The last wheel of a floor robot's gearbox drives a vertical 3 mm knurled shaft at about 170 rpm, with 25 mN m running and 131 mN m stalled, and also has to centre the shaft's upper end. Heights are from the top of the swivelling neck round the shaft: the shaft ends at 4.8 mm, a bearing bore of 6.22 mm in the acetal cover runs from 4.1 to 6.8 mm, and the acetal driving pinion (12 teeth, module 0.8, shift +0.3, 23.25 mm away) spans −0.5 to 3.9 mm above a wheel that must not be touched. It gives a 3.83:1 reduction inside a housing of 20 mm radius, is fitted by a hand press to a fixed height, and is needed 100,000 times a year.

Against 12 teeth, 3.83:1 needs 46. With a shift of −0.3 module the wheel is 37.9 mm across its tips and fits the housing. Its teeth are 3 mm wide, from 0.2 to 3.2 mm, all within the pinion's length and 0.7 mm above the wheel below.

It is moulded in nylon because both mates, pinion and cover, are acetal. At stall the teeth carry 131 / 18.4 = 7.1 N, about 10 MPa with a form factor of 0.3.

The hub continues upward as a 6 mm journal, so gear and upper shaft bearing are one piece. It engages the cover for 2.4 mm with 0.22 mm of clearance. The blind bore is 2.9 mm, a 3.4% strain on the shaft, and its floor stops on the shaft's end, which sets the height. The web is thinned to 1.8 mm from above, to keep the moulding even.

The model, in build123d:

```python
"""Output gear. Heights are from the floor; the top of the neck round the shaft is at 31.7."""

import math
from build123d import *

DRAFT = 1
LUG = 2  # thickness of the cover's plate
ORIGIN = [(0, 0)]
WHEEL_D = 24
AXLE_Z = WHEEL_D / 2
SHAFT_D = 3
GRIP = 0.1
MITRE_TOE = 3.5
BOX_SPLIT = 36.5
BOX_TOP = BOX_SPLIT + LUG
STAGE_3 = (0.8, 12, 46)
SHIFT, BACKLASH, TOOTH_ROOT = 0.3, 0.15, 0.3  # in modules
OUTPUT_Z = 31.9
OUTPUT_TOP, JOURNAL_D = BOX_TOP - 0.3, 6  # the output gear's hub runs in the cover
SHAFT_Z = (AXLE_Z + MITRE_TOE + 1, 36.5)  # both ends bottom in blind bores


def rounds(spots, z0, z1, d, draft=DRAFT, mode=Mode.ADD):
    """Round bosses or holes, d across at z0, that narrow toward z1 (or widen, with a negative draft)."""
    far = d - 2 * abs(z1 - z0) * math.tan(math.radians(draft))
    low, high = (d, far) if z1 > z0 else (far, d)
    with Locations(*[(x, y, (z0 + z1) / 2) for x, y in spots]):
        if draft:
            Cone(low / 2, high / 2, abs(z1 - z0), mode=mode)
        else:
            Cylinder(d / 2, abs(z1 - z0), mode=mode)


def raised(sketch, z0, z1, draft=DRAFT, mode=Mode.ADD):
    """Extrudes each face of a sketch from z0 to z1, narrowing on the way."""
    faces = [Pos(0, 0, z0) * f for f in sketch.faces()]
    faces = [f if (f.normal_at().Z > 0) == (z1 > z0) else -f for f in faces]
    extrude(faces, abs(z1 - z0), taper=draft, mode=mode)


def lead_in(spots, z, d, way, depth=0.3):
    """Chamfers the mouths of holes that run from z along way."""
    rounds(spots, z, z + way * depth, d + 2 * depth, 45, Mode.SUBTRACT)


def rim_at(shape, z):
    """The outer edges of the level face at that height."""
    level = [f for f in shape.faces().filter_by(Plane.XY) if abs(f.center().Z - z) < 1e-4]
    return max(level, key=lambda f: f.bounding_box().size.X).outer_wire().edges()


PRESSURE = math.radians(20)


def involute(angle):
    return math.tan(angle) - angle


def half_tooth(module, teeth, shift, r):
    """Half the angle that a tooth takes at radius r, without backlash."""
    base = module * teeth / 2 * math.cos(PRESSURE)
    return (math.pi / 2 + 2 * shift * math.tan(PRESSURE)) / teeth + involute(PRESSURE) - involute(math.acos(min(base / r, 1)))


def toothed(teeth, flank, floor):
    """A ring of teeth, the first on +x, from one flank's (radius, half angle) at root, start, middle and tip; round gaps down to floor."""
    at = lambda r, a: (r * math.cos(a), r * math.sin(a))
    up, down = [at(r, -a) for r, a in flank], [at(r, a) for r, a in flank]
    with BuildLine(mode=Mode.PRIVATE) as tooth:
        for side in (up, down):
            if len(flank) > 3:
                Line(side[0], side[1])
            ThreePointArc(*side[-3:])
        Line(up[-1], down[-1])
        ThreePointArc(down[0], at(floor, math.pi / teeth), at(flank[0][0], 2 * math.pi / teeth - flank[0][1]))
    with BuildSketch(mode=Mode.PRIVATE) as outline:
        make_face([edge.rotate(Axis.Z, 360 * k / teeth) for k in range(teeth) for edge in tooth.edges()])
    return outline.sketch


def spur(module, teeth, shift):
    pitch = module * teeth / 2
    root, tip, base = pitch + module * (shift - 1), pitch + module * (shift + 1), pitch * math.cos(PRESSURE)
    start = max(root, base)
    radii = ([root] if base > root + 0.03 else []) + [start, (start + tip) / 2 - 0.1 * module, tip]
    return toothed(teeth, [(r, half_tooth(module, teeth, shift, r) - BACKLASH / teeth) for r in radii], root - TOOTH_ROOT * module)


def blind_bore(mouth, floor, d):
    """A press seat whose floor stops on the shaft's end."""
    rounds(ORIGIN, mouth, floor, d, 0, Mode.SUBTRACT)
    lead_in(ORIGIN, mouth, d, 1 if floor > mouth else -1, 0.25)


with BuildPart() as gear:
    raised(spur(STAGE_3[0], STAGE_3[2], -SHIFT), OUTPUT_Z, OUTPUT_Z + 3, 0)
    rounds(ORIGIN, OUTPUT_Z + 3, OUTPUT_Z + 1.8, 30.5, 5, Mode.SUBTRACT)
    rounds(ORIGIN, OUTPUT_Z + 1.8, OUTPUT_Z + 3, JOURNAL_D + 1, 5)
    rounds(ORIGIN, OUTPUT_Z + 3, OUTPUT_TOP, JOURNAL_D, 0)
    chamfer(rim_at(gear.part, OUTPUT_TOP), 0.3)
    blind_bore(OUTPUT_Z, SHAFT_Z[1], SHAFT_D - GRIP)

result = gear.part
```
